- Job: hold two bought microswitches beside the piston rod of a pneumatic gate valve. One signals "shut", the other "open".
- Datum: the centre of a 9 × 45 mm window in the air cylinder's flat side, over the rod's axis. x runs along the rod toward the valve body.
- Switches: 19.8 × 10.2 × 6.4 mm each, with two 2.35 mm holes. They lie flat, centred on the axis plane, levers in the window. Hole centres are 5.9 mm out from the cylinder's face, at x = ±6.2 and ±15.7 mm.
- Setting: a cam ramp rising 4.5 mm in 6 mm trips each switch 0.55 mm before its stop. Allow 1 mm of adjustment either way, square to the face.
- Cylinder: may be drilled 6.6 mm deep, 10 mm or more below the axis.
- Wiring: six wires leave toward +x in a 4 mm bundle. No pull may reach their solder joints.
- Room: x from −26 to +50 mm, and 21 mm below the axis.
- Dry air, 50 °C at most; only lever forces and tugs on the wires.
- 400 a year.

Both switches have to keep their places against one cam, so a single block carries them. It is milled from 6061-T6, which suits 400 a year, and tumbled so that no burr cuts a wire.

The block is 58 × 11 × 11 mm and lies below the switches, clear of their levers. Each switch is held by two M2 screws in slots 4.6 × 2.6 mm, which give the 1 mm of setting either way. On the cam's slope that shifts the trip point by 1 × 6 / 4.5 = 1.3 mm of stroke, ample for setting 0.55 mm.

Two 3.4 mm holes for M3 screws cross the block midway between each pair of slots, leaving 1.75 mm of metal on either side. They meet the cylinder 10 mm below the axis, so their threads stay 4 mm from the window's edge.

The block runs 16 mm further toward the body than the switches need. A slot in this tail leaves a 2.5 mm bar, and a cable tie round it takes any pull on the wires.

CAD program (FreeCAD, mm):

```python
"""Switch bracket. The switches lie on z = 0; the face y = 0 sits on the cylinder."""

import FreeCAD as App
import Part
from FreeCAD import Vector
from math import atan2, cos, radians, sin

STEM_Y = -26
STROKE = 18
CYL_FAR = 23
CAM_D = 30
CAM_FLAT = 1
CAM_RAMP = 6
CAM_RISE = 4.5
SWITCH = (19.8, 10.2, 6.4)
SWITCH_PITCH = 9.5
LEVER_AT, LEVER_L, LEVER_RISE, LEVER_ROLLER, LEVER_LIFT, LEVER_PRESS = (-8.6, 7.6), 16, 3.4, 4.8, 12.5, 9  # pressed 0.4 past its operating point
BRACKET, BRACKET_DROP, SWITCH_SLOT = (42, 11, 11), 10, (4.6, 2.6)  # the slots set each switch 1 mm either way
CLEAR = {2: 2.4, 3: 3.4, 4: 4.5, 5: 5.5}
BRACKET_TAIL, TIE_AT, TIE_SLOT, TIE_BAR = 16, 32, (4.6, 2.6), 2.5  # the bracket's tail takes a cable tie 2.5 wide
SIDE_Y = STEM_Y + CYL_FAR
PRESSED, RAMP = radians(LEVER_LIFT - LEVER_PRESS), atan2(CAM_RISE, CAM_RAMP)
SWITCH_SPAN = STROKE + CAM_FLAT + LEVER_ROLLER * sin(RAMP)
SWITCH_Y = STEM_Y + CAM_D / 2 + LEVER_AT[1] + LEVER_L * sin(PRESSED) + LEVER_RISE * cos(PRESSED) + LEVER_ROLLER / 2 * cos(RAMP)
SIDES = (1, -1)
BRACKET_SCREWS = [(BRACKET_DROP, s * SWITCH_SPAN / 2) for s in SIDES]
SWITCH_SCREWS = [(s * SWITCH_SPAN / 2 + t * SWITCH_PITCH / 2, SWITCH_Y - SIDE_Y) for s in SIDES for t in SIDES]


def slot(x, y, length, width, angle=0):
    """A slot through the bracket, centred on (x, y), with its overall length and width."""
    r = width / 2
    c = length / 2 - r
    outline = Part.Wire([
        Part.LineSegment(Vector(-c, -r, 0), Vector(c, -r, 0)).toShape(),
        Part.Arc(Vector(c, -r, 0), Vector(c + r, 0, 0), Vector(c, r, 0)).toShape(),
        Part.LineSegment(Vector(c, r, 0), Vector(-c, r, 0)).toShape(),
        Part.Arc(Vector(-c, r, 0), Vector(-c - r, 0, 0), Vector(-c, -r, 0)).toShape(),
    ])
    solid = Part.Face(outline).extrude(Vector(0, 0, -BRACKET[2]))
    solid.Placement = App.Placement(Vector(x, y, 0), App.Rotation(Vector(0, 0, 1), angle))
    return solid


bracket = Part.makeBox(BRACKET[0] + BRACKET_TAIL, BRACKET[1], BRACKET[2], Vector(-BRACKET[0] / 2, 0, -BRACKET[2]))
cuts = [slot(x, y, *SWITCH_SLOT, angle=90) for x, y in SWITCH_SCREWS]
cuts.append(slot(TIE_AT, BRACKET[1] - TIE_BAR - TIE_SLOT[1] / 2, *TIE_SLOT))
for drop, along in BRACKET_SCREWS:
    cuts.append(Part.makeCylinder(CLEAR[3] / 2, BRACKET[1], Vector(along, 0, SWITCH[2] / 2 - drop), Vector(0, 1, 0)))

result = bracket.cut(cuts)
Part.show(result)
```
